Please design the screw that throttles a door closer's oil. Each closer has two alike, so 200,000 a year.

It sits in a stepped well in the aluminium housing. Depths from the deck:

- Ø10 to 7.0 mm
- Ø7, smooth, to 14.8 mm
- M6 × 1 thread to 23.3 mm
- Ø5 to 27.8 mm, with a 3 mm oil port entering at 25.8 mm
- reamed Ø4 throat from 28.1 to 32.8 mm, where the oil leaves

Flow must rise gently over three turns from fully shut, and shutting it hard must not jam it. A 0.8 mm wire ring in the Ø10 mouth, 1.4 mm down, must stop the screw after those three turns, before its seal leaves the Ø7 bore. Oil reaches 90 bar. A fitter sets it with a screwdriver, and a cover lies over the deck.

Fine control calls for a long, slim needle. Its last 4 mm taper from 3.98 to 3.78 mm, 1 : 20, so each 1 mm turn opens the radial gap in the 4 mm throat by only 0.025 mm. The needle is still in the throat after three turns. Above it a 45 degree shoulder up to 4.6 mm seats on the throat's edge, so the taper can't wedge.

Free-cutting brass, C360, suits a small turned part with this many diameters. Oil pushes it outward with at most 9 MPa × 38.5 mm² = 346 N, which the M6 thread carries even at three turns out, with about 3 mm still engaged.

The 6.9 mm head has a groove with a 4.6 mm floor. A 1.5 mm O-ring there is squeezed 20 %, and its friction also holds the setting. A 9.8 mm flange on top meets the wire ring at three turns. The slot is 1.2 mm wide and 1.5 mm deep.

CAD program (CadQuery, mm):

```python
"""Valve screw, from the flange's top at z = 0 down the well to the needle's tip at z = 27.5.

Fully shut, the flange's top lies 4.6 mm below the deck.
"""

import cadquery as cq

GROOVE_W = 2
GROOVE_H = 1.2
HEAD_PLAY = 0.1
EDGE = 0.3
VALVE_SEAT = 7
VALVE_THREAD = 6
VALVE_L, VALVE_HEAD, VALVE_LIP, VALVE_RELIEF, VALVE_THREAD_L, DRIVE_W, DRIVE_DEPTH = 27.5, 9.5, 6, 2, 5.5, 1.2, 1.5
VALVE_STEM, VALVE_ROOT, VALVE_TIP, VALVE_CONE = 4.6, 3.98, 3.78, 4  # a shoulder shuts the throat, so the needle can't wedge
VALVE_MOUTH, FLANGE_D, FLANGE_T = 10, 9.8, 2  # a DIN 7993 B10 ring stops the flange with the seal still in its seat


def turned(contour):
    """A solid of revolution about z, from (diameter, z) corners."""
    points = [(0, contour[0][1]), *[(d / 2, z) for d, z in contour], (0, contour[-1][1])]
    return cq.Workplane("XZ").polyline(points).close().revolve(360, (0, 0), (0, 1))


def tube(inner, outer, start, end):
    return cq.Workplane("XY", origin=(0, 0, start)).circle(outer / 2).circle(inner / 2).extrude(end - start)


VALVE_THREAD_END = VALVE_HEAD + VALVE_RELIEF + VALVE_THREAD_L
HEAD_D = VALVE_SEAT - HEAD_PLAY
VALVE_CONTOUR = [
    (FLANGE_D - 2 * EDGE, 0), (FLANGE_D, EDGE), (FLANGE_D, FLANGE_T), (HEAD_D, FLANGE_T),
    (HEAD_D, VALVE_HEAD - EDGE), (HEAD_D - 2 * EDGE, VALVE_HEAD), (VALVE_THREAD, VALVE_HEAD),
    (VALVE_THREAD, VALVE_THREAD_END - (VALVE_THREAD - VALVE_STEM) / 2), (VALVE_STEM, VALVE_THREAD_END),
    (VALVE_STEM, VALVE_L - VALVE_CONE - (VALVE_STEM - VALVE_ROOT) / 2), (VALVE_ROOT, VALVE_L - VALVE_CONE), (VALVE_TIP, VALVE_L)]
VALVE_GROOVES = [(VALVE_SEAT - 2 * GROOVE_H, VALVE_LIP, GROOVE_W), (VALVE_STEM, VALVE_HEAD, VALVE_RELIEF)]

valve = turned(VALVE_CONTOUR)
for d, z, width in VALVE_GROOVES:
    valve = valve.cut(tube(d, d + 10, z, z + width))
valve = valve.cut(cq.Workplane("XY").box(VALVE_MOUTH, DRIVE_W, DRIVE_DEPTH, centered=(True, True, False)))

result = valve
```
